A hanging sheet lifter is steered by a handle that folds upward by 25°. Two of these arms link its hinge to the uprights that carry the handlebar.

Datum: the hinge pin, with the arm level.

- Hinge: M10 pin through two steel lugs, 25 mm apart.
- A second bolt, M8, crosses the arm 45 mm in front. It slides in curved slots in the lugs and rests at their ends.
- A steel wall stands 30 mm behind the pin.
- Upright: rectangular tube, 25 mm wide, 40 mm deep, 2 mm wall, its centre line 590 mm in front, rising from the arm and welded to it.
- Tie: a 22 mm round tube from the other arm, welded to this arm's inner side at mid-height, 355 mm in front.

With the handle down, a hand on one end of the bar loads this arm with 255 N downward at the upright. Indoors. 120 a year.

I use the upright's own section, 25 × 40 × 2 mm in S235, standing on edge. A 45° mitre then joins the two tubes with a closed corner and no cap.

The M8 bolt is the front support, so bending peaks there: 255 × 545 = 139 N m. The tube has about 2390 mm³, which gives 58 MPa. The bolt itself takes 255 × 590 / 45 = 3.3 kN and bears on the two 2 mm walls with 104 MPa.

All three holes lie at mid-height, where they hardly weaken the tube: 10.5 mm for the pin, 8.4 mm for the bolt and 12 mm to vent the tie.

Behind the pin the tube runs on for 18 mm. Its rear corners then swing on a radius below 27 mm and clear the wall at 30 mm through the whole fold.

Sawing and drilling are all it needs. Zinc coating follows after welding.

The vent is for that: without it the two arms would shut the tie at both ends, and a sealed tube can burst in a hot zinc bath or trap pickling acid. The 12 mm hole goes through both side walls, 355 mm in front of the pin, so that the tie opens into the arm and the same arm suits left and right. Bending there is only 255 × 235 = 60 N m, so the hole does no harm.

The model, in CadQuery:

```python
"""Handle arm."""

import cadquery as cq

HANDLE_TUBE = (25, 40, 2, 4)
HANDLE_Y = -675
HANDLE_TAIL = 18
PIVOT_Y = -85
SECTOR_R = 45
HANDLE_TIE_Y = -440
HANDLE_HOLES = [(0, 10.5), (SECTOR_R, 8.4), (PIVOT_Y - HANDLE_TIE_Y, 12)]  # the last vents the tie for zinc coating


def box_tube(section, start, end, height=None):
    """A cold-formed hollow section along X."""
    size, wall, radius = section
    height = height or size
    plane = cq.Workplane("YZ").workplane(offset=start)
    outside = plane.rect(size, height).extrude(end - start).edges("|X").fillet(radius)
    inside = (
        plane.rect(size - 2 * wall, height - 2 * wall)
        .extrude(end - start)
        .edges("|X")
        .fillet(radius - wall)
    )
    return outside.cut(inside)


HANDLE_REACH = PIVOT_Y - HANDLE_Y
HANDLE_SECTION = (HANDLE_TUBE[0], HANDLE_TUBE[2], HANDLE_TUBE[3])

arm = box_tube(HANDLE_SECTION, -HANDLE_TAIL, HANDLE_REACH + HANDLE_TUBE[1], HANDLE_TUBE[1])

# the end is cut off at 45 degrees
mitre = 2 * HANDLE_TUBE[1]
arm = arm.cut(
    cq.Workplane("XZ")
    .polyline([
        (HANDLE_REACH + mitre, -mitre),
        (HANDLE_REACH + mitre, mitre),
        (HANDLE_REACH - mitre, mitre),
    ])
    .close()
    .extrude(HANDLE_TUBE[0], both=True)
)

for x, d in HANDLE_HOLES:
    arm = arm.cut(cq.Workplane("XZ").center(x, 0).circle(d / 2).extrude(20, both=True))

result = arm
```
